At the rear left corner of a 71 kg cargo drone, one piece joins two frame beams, a rotor arm's hinge and a landing leg. Datum: where the beam axes cross; x outboard, y aft, z up, in mm.

- Beams: box tube 30 wide, 50 high, wall 2. One ends at y -32, the other at x -22. Each has 6.6 cross holes 12 from its end at z 16.5, and 38 from it at z -16.5.
- Hinge: face centred at (39.8, 8.8, 0), turned 30° from x toward y. Spigot 34 x 3, cable bore 28. Four M6 screws on a 50 circle, the first 36° above horizontal on the aft side, reach 10 in.
- Leg: 39 wide seat at z -31, centred at (5, 7), with an M8 thread; 5 mm dowel at (-3.5, -1.5).
- Three leads, up to 5.2 thick, pass from beam to hinge; another leaves upward.
- Loads: 276 N m lifting the hinge, 350 N from the leg.
- Rain; 150 a year.

Four neighbours meet at odd angles here, and 150 a year doesn't pay for a forging die. I mill the block from 6061.

Two tongues, 25.7 x 45.7 mm and 50 mm long, enter the beams. The 0.15 mm gap on each side takes adhesive, and both cross bolts pass through each tongue. A 20 mm bore runs along each one, and the leads come through one of them.

The middle is a well, open at the top, where leads turn from beam to hinge. Its 8 mm floor takes the head of the leg's M8 screw. Rain can get in, so a 6 mm drain beside the leg empties the well before water reaches the beams.

The hinge face is 66 x 62 mm. If 276 N m tips the hinge about its upper edge, the lowest screw pulls about 2.9 kN. The M6 threads are 13 mm deep, so all 10 mm of screw engages. A 34 mm recess centres the spigot and takes the shear.

CAD program (FreeCAD, mm):

```python
"""Corner block rear left."""

import math
import FreeCAD as App
import Part
from FreeCAD import Vector

WHEELBASE, DIAGONAL = 2200, 38.5  # the diagonal's angle to the cross axis
ARM_SWEEP = 30
ARM_L = 728
REAR_ROLL = 9
ROTOR_X = WHEELBASE / 2 * math.cos(math.radians(DIAGONAL))
ROTOR_Y = WHEELBASE / 2 * math.sin(math.radians(DIAGONAL))
ALONG_ARM = Vector(math.cos(math.radians(ARM_SWEEP)), math.sin(math.radians(ARM_SWEEP)), 0)
FOLD_FACE = Vector(ROTOR_X, ROTOR_Y, 0) - ALONG_ARM * ARM_L
PITCH = {3: 0.5, 4: 0.7, 5: 0.8, 6: 1, 8: 1.25}
TAP_DRILL = {3: 2.5, 4: 3.3, 5: 4.2, 6: 5, 8: 6.8}
CLEAR = {3: 3.4, 4: 4.5, 5: 5.5, 6: 6.6, 8: 9}
LEAD_IN = 0.5
BEAM_X, BEAM_Y, BEAM_W, BEAM_H, BEAM_WALL = 175, 303, 30, 50, 2
BLOCK_H, BLOCK_FACE, BLOCK_IN, BLOCK_BACK, BLOCK_FRONT = 62, 66, 22, 32, 20
POCKET_X, POCKET_Y, POCKET_FLOOR, POCKET_R = (-17, 12.5), (-26, 18), 8, 8.5  # cable well
DRAIN_AT, DRAIN_D = (-8, -17), 6  # rain leaves the well beside the leg, before it reaches the beams
TONGUE_L, TONGUE_PLAY, TONGUE_BORE = 50, 0.3, 20
BOLT_Z = 16.5
TONGUE_BOLTS = [(12, BOLT_Z), (38, -BOLT_Z)]  # from the shoulder, above the arm plane
LEG_TOP = (180, 310)
LEG_DOWEL = 12
DOWEL_SEAT = 5.2
HINGE_T = 18
HINGE_BORE = 28
HINGE_PILOT = 34
PILOT_L = 3
HINGE_PCD = 50
UP = Vector(0, 0, 1)


def tapped(at, way, size, depth):
    """A blind tapped hole; the drill runs on for three pitches."""
    return [
        Part.makeCylinder(size / 2, depth, at, way),
        Part.makeCylinder(TAP_DRILL[size] / 2, depth + 3 * PITCH[size], at, way),
    ]


def bored(at, way, diameter, depth, lead_in=0):
    """A plain hole, with a chamfered mouth if it takes a fit."""
    tools = [Part.makeCylinder(diameter / 2, depth, at, way)]
    if lead_in:
        tools.append(Part.makeCone(diameter / 2 + lead_in, diameter / 2, lead_in, at, way))
    return tools


def upright(shape):
    """The edges of a prism that run along z."""
    return [e for e in shape.Edges if e.BoundBox.ZLength > 1]


BLOCK_SEAT = FOLD_FACE - ALONG_ARM * HINGE_T - Vector(BEAM_X, BEAM_Y, 0)
BLOCK_LEG = Vector(LEG_TOP[0] - BEAM_X, LEG_TOP[1] - BEAM_Y, 0)
BLOCK_DOWEL = BLOCK_LEG - Vector(1, 1, 0).normalize() * LEG_DOWEL
roll = -REAR_ROLL

across = Vector(-ALONG_ARM.y, ALONG_ARM.x, 0)
near, far = BLOCK_SEAT - across * (BLOCK_FACE / 2), BLOCK_SEAT + across * (BLOCK_FACE / 2)
heel = near - ALONG_ARM * ((near.y + BLOCK_BACK) / ALONG_ARM.y)

# block, sharp at the hinge face
corners = [near, far, Vector(-BLOCK_IN, BLOCK_FRONT, 0), Vector(-BLOCK_IN, -BLOCK_BACK, 0), heel]
profile = Part.Face(Part.makePolygon(corners + [near]))
profile.translate(Vector(0, 0, -BLOCK_H / 2))
block = profile.extrude(Vector(0, 0, BLOCK_H))
block = block.makeFillet(3, [e for e in upright(block) if all((e.CenterOfMass - p).Length > 1 for p in (near, far))])

# tongue, standing on its shoulder
tongue_w = BEAM_W - 2 * BEAM_WALL - TONGUE_PLAY
tongue_h = BEAM_H - 2 * BEAM_WALL - TONGUE_PLAY
tongue = Part.makeBox(tongue_w, tongue_h, TONGUE_L, Vector(-tongue_w / 2, -tongue_h / 2, 0))
tongue = tongue.makeFillet(2, upright(tongue))
tongue = tongue.makeChamfer(2 * LEAD_IN, [e for e in tongue.Edges if e.CenterOfMass.z > TONGUE_L - 0.01])
for s, z in TONGUE_BOLTS:
    tongue = tongue.cut(Part.makeCylinder(CLEAR[6] / 2, BEAM_W, Vector(-BEAM_W / 2, z, s), Vector(1, 0, 0)))

tongues = [
    App.Placement(Vector(0, -BLOCK_BACK, 0), App.Rotation(Vector(1, 0, 0), UP, Vector(0, -1, 0))),
    App.Placement(Vector(-BLOCK_IN, 0, 0), App.Rotation(Vector(0, -1, 0), UP, Vector(-1, 0, 0))),
]
holes = []
for shoulder, wall in zip(tongues, (BLOCK_BACK + POCKET_Y[0], BLOCK_IN + POCKET_X[0])):
    block = block.fuse(tongue.transformed(shoulder.toMatrix()))
    end = shoulder.multVec(Vector(0, 0, TONGUE_L))
    inward = shoulder.Rotation.multVec(Vector(0, 0, -1))
    holes += bored(end, inward, TONGUE_BORE, TONGUE_L + wall + POCKET_R)  # cable way
block = block.removeSplitter()

pocket = Part.makeBox(
    POCKET_X[1] - POCKET_X[0],
    POCKET_Y[1] - POCKET_Y[0],
    BLOCK_H - POCKET_FLOOR,
    Vector(POCKET_X[0], POCKET_Y[0], POCKET_FLOOR - BLOCK_H / 2),
)
holes.append(pocket.makeFillet(POCKET_R, upright(pocket)))

holes += bored(BLOCK_SEAT, -ALONG_ARM, HINGE_BORE, 46)
holes += bored(BLOCK_SEAT, -ALONG_ARM, HINGE_PILOT, PILOT_L + 0.5, LEAD_IN)
for i in range(4):
    angle = math.radians(45 + roll + 90 * i)
    at = BLOCK_SEAT + (across * math.cos(angle) + UP * math.sin(angle)) * (HINGE_PCD / 2)
    holes += tapped(at, -ALONG_ARM, 6, 13)

underside = Vector(0, 0, -BLOCK_H / 2)
holes += bored(BLOCK_LEG + underside, UP, CLEAR[8], POCKET_FLOOR)
holes += bored(BLOCK_DOWEL + underside, UP, DOWEL_SEAT, POCKET_FLOOR)
holes += bored(Vector(*DRAIN_AT, 0) + underside, UP, DRAIN_D, POCKET_FLOOR)

for hole in holes:
    block = block.cut(hole)

result = block.removeSplitter()
Part.show(result)
```
